- Holds a short ribbon at the tail of a fast quadcopter, where pupils' groups are told apart.
- Datum: floor of a slit in the tail's end face, at its mouth. The slit is 10 mm deep, 1.8 mm high and open at both sides; the end face is 13 mm wide.
- A rod antenna, 8 mm thick, points aft from the same face, 30 mm below the datum. The ribbon's knot should stay well above it.
- The ribbon pulls aft with up to 1 N, in sun and wind, and the craft often lands on grass.
- 150 a year.

The ribbon needs a hole that stands clear of the antenna and a holder that gives when it hits the ground. A strip of 0.5 mm PET film does both: it bends and springs back where a printed hook would snap.

The strip is 13 mm wide, like the tail's end. It is laser cut, then curled hot through 72 degrees at a 16 mm inside radius. This lifts the 6 mm hole about 16 mm above the slit's floor. A 1 N pull there bends the root with 16 N mm, and 16/(13 x 0.5²/6) = 30 MPa, which PET film stands.

The flat root is 5 mm long and is glued in the slit. The curl begins inside, where the slit's extra height leaves room for it. Beside the hole 3.5 mm of film remains, and 4.5 mm beyond it.

CAD program (CadQuery, mm):

```python
"""Clear tag: x runs aft from the root's inner end, which lies 9.7 mm inside the slit's mouth, y to the craft's far side, and z up from the slit's floor."""

import math
import cadquery as cq

TAG_W, TAG_T, TAG_ROOT, TAG_R, TAG_ANGLE, TAG_LEG, TAG_HOLE, TAG_HOLE_AT = 13, 0.5, 5, 16, 72, 12, 6, 4.5


def sin(degrees):
    return math.sin(math.radians(degrees))


def cos(degrees):
    return math.cos(math.radians(degrees))


def on_curl(r, angle):
    """The point (x, z) at radius r of the curl, angle degrees on from the root."""
    return TAG_ROOT + r * sin(angle), TAG_R + TAG_T - r * cos(angle)


def bore(at, way, d, depth):
    return cq.Workplane(cq.Plane(at, (0, 1, 0), way)).circle(d / 2).extrude(depth)


def make_tag():
    leg_x, leg_z = TAG_LEG * cos(TAG_ANGLE), TAG_LEG * sin(TAG_ANGLE)
    tag = (
        cq.Workplane("XZ")
        .moveTo(0, 0)
        .lineTo(TAG_ROOT, 0)
        .threePointArc(on_curl(TAG_R + TAG_T, TAG_ANGLE / 2), on_curl(TAG_R + TAG_T, TAG_ANGLE))
        .line(leg_x, leg_z)
        .line(-TAG_T * sin(TAG_ANGLE), TAG_T * cos(TAG_ANGLE))
        .line(-leg_x, -leg_z)
        .threePointArc(on_curl(TAG_R, TAG_ANGLE / 2), (TAG_ROOT, TAG_T))
        .lineTo(0, TAG_T)
        .close()
        .extrude(TAG_W / 2, both=True)
    )
    x, z = on_curl(TAG_R + TAG_T / 2, TAG_ANGLE)
    hole = cq.Vector(x + TAG_HOLE_AT * cos(TAG_ANGLE), 0, z + TAG_HOLE_AT * sin(TAG_ANGLE))
    out = cq.Vector(sin(TAG_ANGLE), 0, -cos(TAG_ANGLE))
    return tag.cut(bore(hole - out, out, TAG_HOLE, 2))


result = make_tag()
```
